- Job: closes the undriven end of a vacuum robot's brush roller and carries it on its bearing.
- Datum: the end face of the roller's core; outward is positive, mm.
- The core is an ABS tube, 17 across outside. Its bore is 10.4 at the mouth and tapers inward by 0.6 degrees a side.
- The bearing is a 683, 3 x 7 x 3, at 2.5 to 5.5. Its cap is 12 across and starts at 2.5 too.
- A standard steel pin, 3 x 12, joins this part to the bearing.
- Load: about 7 N across the axis when the roller jams at this end, at up to 1,200 rpm.
- Long hair winds onto the core and creeps toward the bearing. It has to be held back.

Hair is the real enemy here, not the 7 N. A flange 24 across stands 3.5 proud of the core, so hair has to climb it before it can reach the bearing. At 2 thick, it leaves 0.5 to the bearing's cap.

Behind the flange, a spigot 8 long fills the core's bore. It has the same 0.6 degree taper, with 0.03 a side for adhesive, so it centres itself as it goes in. ABS bonds well to the ABS core, and the part moulds without slides, parted at the flange.

A 3.05 hole runs right through. The pin is bonded 8.4 deep in it and stands out 3.6, enough to carry the bearing. With the bearing's middle only 2 beyond the flange, the bending is 7 x 2 = 14 N mm, so a short steel pin is ample.

The model, in FreeCAD:

```python
"""Roller idle end."""

import math

import FreeCAD as App
import Part
from FreeCAD import Vector

WALL = 2
FINE = 0.6

CORE_BORE = 10.4


def roller_end():
    """A flange against hair on a spigot that is bonded into the core."""
    flange = Part.makeCylinder(24 / 2, WALL)
    radius = (CORE_BORE - 0.06) / 2
    end_radius = radius - 8 * math.tan(math.radians(FINE))
    spigot = Part.makeCone(end_radius, radius, 8, Vector(0, 0, -8))
    return flange.fuse(spigot)


bore = Part.makeCylinder(3.05 / 2, WALL + 8, Vector(0, 0, -8))

result = roller_end().cut(bore).removeSplitter()
Part.show(result)
```
